Design the tunnel over the brush roller of a robot vacuum. It floats on the floor with the roller and leads dirt back to a bin. Datum: the roller's axis at the robot's centre plane, x along it, y rearward, z up; the floor is at z −20.
- Roller: 40 mm across, from x −77.5 to 82.5.
- Pivots: 3 mm pins at x ±84.5, y −60, z −2, knurled in the middle and pressed into this part; they turn in the chassis. Pull at a rug edge: 18 N in all.
- Drive case: against the face x 86, fixed at (y 18, z 29.2) and (y −25.5, z 11) by 2.2 × 6.5 mm thread-forming screws through 2 mm feet; its shaft needs a 10.8 mm hole. Its motor lies over the tunnel from x 48 to 86, down to z 26.3.
- Far bearing: a 14 mm cylinder reaching out to x −88.5, entering from below with the roller. Both enter about 6 mm toward −x, then slide across so that the roller's peg enters the drive.
- Outlet: 88 × 18 mm in a face tilted 10°, 26 mm from the axis, centred 10 mm up that face, for a glued seal.
- Guard: clips on below z −15, with barbs 8 mm wide at x ±72, front and rear.
- Need: 100,000 a year.

A closed tunnel with holes in three sides suits injection moulding in ABS: the core leaves downward, and slides form the two ends and the outlet. Walls are 2 mm. The front is rounded about the roller, with about 2 mm of room ahead of it, and the rear wall leans 10° to give the seal a flat face.

Two arms, 3 mm thick, run forward to the pivots. Half of the 18 N pull on a 3 × 3 mm hole gives 1 MPa.

At the drive end stand two bosses for the case's screws. A solid bar about 6 mm square, down to z −15, would be the plain form for the front one, but at nearly three times the wall it would sink and slow the moulding. So below z 8.5 it is cut back to a web about 3 mm thick, in line with the arm. The front wall rounds back above z 2 and would lock the steel under the boss by 1.3 mm; there it is filled out, by up to 1.6 mm, so that this steel leaves downward with the core. The far end has a slot open at the bottom, 14.4 mm wide at the axis and wider below, so the bearing goes up with the roller; about 6 mm of spare length at that end lets both then slide across into the drive.

Four ledges, 0.9 mm proud, take the guard's barbs. Their tops slope at 45°, so a firm pull releases the guard without a tool.

The model, in CadQuery:

```python
"""Brush housing. Here the floor is z = 0 and the roller's axis lies at y -10, z 20: take 10 from the brief's y and add 20 to its z."""

import math
import cadquery as cq

WALL = 2
DRAFT = 0.5
SMALL_PILOT = 1.75
UNDER_Z = 14
BEARING_BORE = 10
ROLLER_Y = -10
ROLLER_R = 20
HEAD_PIVOT_Y = -70
HEAD_PIVOT_Z = 18
HEAD_X, HEAD_Y0, HEAD_Y1, HEAD_Z0, HEAD_Z1, HEAD_ARM = 86, -34.4, 16.4, 5, 46, 3
MOUTH_SLOPE, MOUTH_OFFSET, MOUTH_W, MOUTH_H, MOUTH_UP = 10, 26, 88, 18, 10
LATCH_X, LATCH_W, LATCH_Z, LATCH_LEDGE = 72, 8, 16, 0.9
BLOCK_W = 14
ROLLER_FEET = (18, 29.2), (-25.5, 11)


def blank(x0, x1, y0, y1, z0, z1):
    """A rectangle extruded from z0 up to z1, narrowing toward z1 by the draft."""
    return (
        cq.Workplane("XY", origin=((x0 + x1) / 2, (y0 + y1) / 2, z0))
        .rect(x1 - x0, y1 - y0)
        .extrude(z1 - z0, taper=DRAFT)
    )


def holes(d, points, x0, x1):
    return cq.Workplane("YZ", origin=(x0, 0, 0)).pushPoints(points).circle(d / 2).extrude(x1 - x0)


MOUTH_WAY = (0, math.cos(math.radians(MOUTH_SLOPE)), math.sin(math.radians(MOUTH_SLOPE)))
MOUTH_Z = ROLLER_R + MOUTH_UP * MOUTH_WAY[1] + MOUTH_OFFSET * MOUTH_WAY[2]


def mouth_y(z, offset):
    """The slanted plane of the suction mouth, offset from the roller's axis, at height z."""
    return ROLLER_Y + (offset - (z - ROLLER_R) * MOUTH_WAY[2]) / MOUTH_WAY[1]


HEAD_FEET_AT = [(ROLLER_Y + y, ROLLER_R + z) for y, z in ROLLER_FEET]


def tunnel(inset=0):
    """Across the head: round over the roller's front, slanted behind where the bin meets it."""
    top, r = HEAD_Z1 - inset, 24 - inset
    front = ROLLER_Y - r
    return (
        cq.Workplane("YZ")
        .moveTo(ROLLER_Y, top)
        .threePointArc(
            (ROLLER_Y - r * math.sqrt(0.5), HEAD_Z1 - 24 + r * math.sqrt(0.5)),
            (front, HEAD_Z1 - 24),
        )
        .lineTo(front - 2, HEAD_Z0 - 1)
        .lineTo(mouth_y(HEAD_Z0 - 1, MOUTH_OFFSET - inset), HEAD_Z0 - 1)
        .lineTo(mouth_y(top, MOUTH_OFFSET - inset), top)
        .close()
        .extrude(HEAD_X, both=True)
    )


def tunnel_room():
    return blank(
        -HEAD_X + WALL, HEAD_X - WALL, HEAD_Y0 + WALL, HEAD_Y1 - WALL, HEAD_Z0, HEAD_Z1
    ).intersect(tunnel(WALL))


def mouth_window():
    """The mouth, seen from behind."""
    return (
        cq.Workplane("XZ", origin=(0, HEAD_Y1, MOUTH_Z))
        .rect(MOUTH_W, MOUTH_H * MOUTH_WAY[1])
        .extrude(HEAD_Y1 - 8)
        .edges("|Y")
        .fillet(3)
    )


def under_ramps():
    """Ledges and barbs meet at 45 degrees, so that a pull of about 30 N frees one end of the guard."""
    y0, y1 = HEAD_Y0 - LATCH_LEDGE - 0.05, HEAD_Y1 + LATCH_LEDGE + 0.05
    return (
        cq.Workplane("YZ")
        .polyline([
            (y0 - 1, 0), (y0 - 1, LATCH_Z - 1), (y0 + 2, LATCH_Z + 2),
            (y1 - 2, LATCH_Z + 2), (y1 + 1, LATCH_Z - 1), (y1 + 1, 0),
        ])
        .close()
        .extrude(HEAD_X, both=True)
    )


pivot, (roof, post) = (HEAD_PIVOT_Y, HEAD_PIVOT_Z), HEAD_FEET_AT
housing = blank(-HEAD_X - 1, HEAD_X + 1, HEAD_Y0, HEAD_Y1, HEAD_Z0, HEAD_Z1 + 1).intersect(tunnel())

arm = (
    cq.Workplane("YZ", origin=(HEAD_X - 4, 0, 0))
    .moveTo(HEAD_PIVOT_Y, UNDER_Z)
    .lineTo(HEAD_Y0 + 1, UNDER_Z)
    .lineTo(HEAD_Y0 + 1, 27)
    .lineTo(HEAD_PIVOT_Y, HEAD_PIVOT_Z + 4)
    .threePointArc((HEAD_PIVOT_Y - 4, HEAD_PIVOT_Z), (HEAD_PIVOT_Y, UNDER_Z))
    .close()
    .extrude(4)
    .intersect(blank(HEAD_X - HEAD_ARM, HEAD_X + 1, -80, -30, UNDER_Z, 30))
)
housing = housing.union(arm).union(arm.mirror("YZ"))

ends = cq.Workplane("XY").box(2 * HEAD_X, 200, 60, centered=(True, True, False))
# for the gear case's screws
roof_boss = blank(HEAD_X - 6, HEAD_X + 1, roof[0] - 2.5, roof[0] + 2.5, HEAD_Z1 - 1, roof[1] + 2.4)
post_boss = blank(HEAD_X - 6, HEAD_X + 1, post[0] - 2.5, post[0] + 4, HEAD_Z0, post[1] + 2.4)
housing = housing.union(roof_boss.intersect(ends)).union(post_boss.intersect(ends))
# leaves a web as thick as the arm under the front boss
housing = housing.cut(
    blank(HEAD_X - 7, HEAD_X - HEAD_ARM, post[0] - 3.5, HEAD_Y0 - 0.1, HEAD_Z0, post[1] - 2.5)
)

for x in (LATCH_X, -LATCH_X):
    latch = blank(
        x - LATCH_W / 2, x + LATCH_W / 2, HEAD_Y0 - LATCH_LEDGE, HEAD_Y1 + LATCH_LEDGE, HEAD_Z0, LATCH_Z + 1.5
    )
    housing = housing.union(latch.intersect(under_ramps()))

housing = housing.cut(tunnel_room()).cut(mouth_window())
housing = housing.cut(holes(BEARING_BORE + 0.8, [(ROLLER_Y, ROLLER_R)], HEAD_X, HEAD_X - 3))
housing = housing.cut(holes(SMALL_PILOT, HEAD_FEET_AT, HEAD_X, HEAD_X - 5))
housing = housing.cut(holes(3, [pivot], -HEAD_X, HEAD_X))

# the bearing block's slot, open below and slightly narrower toward the top
low_r, high_r = BLOCK_W / 2 + 0.5, BLOCK_W / 2 + 0.2
lean = math.asin((low_r - high_r) / ROLLER_R)
c, s = math.cos(lean), math.sin(lean)
slot = (
    cq.Workplane("YZ", origin=(-HEAD_X, 0, 0))
    .moveTo(ROLLER_Y + low_r * c, low_r * s)
    .lineTo(ROLLER_Y + high_r * c, ROLLER_R + high_r * s)
    .threePointArc((ROLLER_Y, ROLLER_R + high_r), (ROLLER_Y - high_r * c, ROLLER_R + high_r * s))
    .lineTo(ROLLER_Y - low_r * c, low_r * s)
    .close()
    .extrude(3)
)
housing = housing.cut(slot)

result = housing
```
